Each finger of a robot gripper hangs on two parallel links. This is the driven one.

Datum: its pivot in the gripper's body. z runs along the link, x points away from the other finger.
- Pivot: a 4 mm pin fixed in this part. Bush ends 26.2 mm apart hold the part sideways.
- Finger end: a 4 mm pin at z 60, fixed in this part; the fingertip's carrier, 17.8 mm wide, turns on it.
- Drive: a 3 mm pin at x −8.4, z −5.4. The drive block between its ends is 17.8 mm wide and is kept from turning by this part.
- The second link, 17.6 mm wide and 8 mm deep, closes to 10.3 mm beside this one on the −x side. With the gripper shut, the space between the two should be covered from the sides. Its pivot then lies at x −10.3, z 15.5, in 6 mm bushes whose ends are 18.2 mm apart.
- A 1.8 mm sensor cable enters from +x at z 22, through a bush for a 5 mm hole.
- An M3 × 4 button-head screw goes in from +x at z 36.
- Loads: 40 N across and 167 N along the far pin, 300 N at the drive pin.
- 6,000 a year.

Three neighbours about 18 mm wide must sit inside this link, and the space up to one of them has to be covered. That makes it a channel, open toward the other link. It is milled from 6061-T6 and anodised.

The overall width is 26 mm, with 0.1 mm to each bush. The gap is 18 mm, which leaves two 4 mm cheeks. A 4 mm web joins them on the outside from z 8 to 52 and stays clear of both pin ends. The cheeks reach at least 7 mm toward −x, and 13 mm at z 30, so they overlap the near edge of the second link when shut. Beside that link's pivot they stop at 7 mm, which leaves 0.3 mm to its bushes.

The drive lever is part of the cheeks, so the same 18 mm gap guides the drive block. At the pivot, 40 N × 60 mm bends two sections 14 mm deep, less the hole: 2,400 / 255 = 9 MPa.

All pin holes are reamed 0.02 mm undersize for a press fit, straight through the solid before the channel is cut, so they line up across both cheeks. The web has the 5 mm cable hole and the screw's M3 thread, drawn as a plain 3 mm hole.

The model, in build123d:

```python
"""Outer link. A channel that hides the inner link. It hangs along z from its pivot; the drive block works the short lever."""

import math
from build123d import *

DOWEL_PRESS = 0.02  # undersize of a dowel reamer
SIGHT_HOLE = 2
INNER_STEP = (-9.5, 16)
LINK, LINK_WIDTH, LINK_GAP, LINK_R, LINK_WEB = 60, 26, 18, 7, 4
LINK_HOLES, LINK_SCREW_Z = ((-3, 24), (-3, 38)), 36  # small holes in its cheeks, and the screw in its back
LEVER, LEVER_PIN = 10, 3
PIN = 4
FINGER_SHUT = 3
FINGER_OPEN = 62.5
SENSOR_CABLE_Z = 22
DOWN = (Align.CENTER, Align.CENTER, Align.MAX)
TO_X = Rot(0, 90, 0)
TO_Y = Rot(-90, 0, 0)


def polar(r, angle):
    return r * math.cos(math.radians(angle)), r * math.sin(math.radians(angle))


def drilled(places, d, depth):
    with Locations(*places):
        Cylinder(d / 2, depth, align=DOWN, mode=Mode.SUBTRACT)


LEVER_AT = polar(LEVER, 180 + (FINGER_SHUT + FINGER_OPEN) / 2)  # square to the drive block's travel at half stroke


def cross_holes(*holes):
    for (x, z), d in holes:
        drilled([Pos(x, LINK_WIDTH, z) * TO_Y], d, 2 * LINK_WIDTH)


skirt = -INNER_STEP[0] + 3.5
with BuildPart() as link:
    with BuildSketch(Plane.XZ):
        with Locations((0, LINK / 2)):
            SlotCenterToCenter(LINK, 2 * LINK_R, rotation=90)
        SlotCenterPoint((LEVER_AT[0] / 2, LEVER_AT[1] / 2), LEVER_AT, LINK_R)
        Polygon((0, 20), (0, LINK), (-LINK_R, LINK), (-skirt, 30), (-LINK_R, 20), align=None)
        offset(amount=4.5)  # out and back rounds the inside corners for the cutter
        offset(amount=-4.5)
    extrude(amount=LINK_WIDTH / 2, both=True)
    with BuildSketch(Plane.XZ):
        Rectangle(4 * skirt, 4 * LINK)
        with Locations((LINK_R, LINK / 2)):
            Rectangle(2 * LINK_WEB, LINK - 2 * LINK_R - 2, mode=Mode.SUBTRACT)
    extrude(amount=LINK_GAP / 2, both=True, mode=Mode.SUBTRACT)
    cross_holes(((0, 0), PIN - DOWEL_PRESS), ((0, LINK), PIN - DOWEL_PRESS), (LEVER_AT, LEVER_PIN - DOWEL_PRESS))
    cross_holes(*[(at, SIGHT_HOLE) for at in LINK_HOLES])
    drilled([Pos(LINK_R, 0, SENSOR_CABLE_Z) * TO_X], 5, LINK_WEB)
    drilled([Pos(LINK_R, 0, LINK_SCREW_Z) * TO_X], 3, LINK_WEB)

result = link.part
```
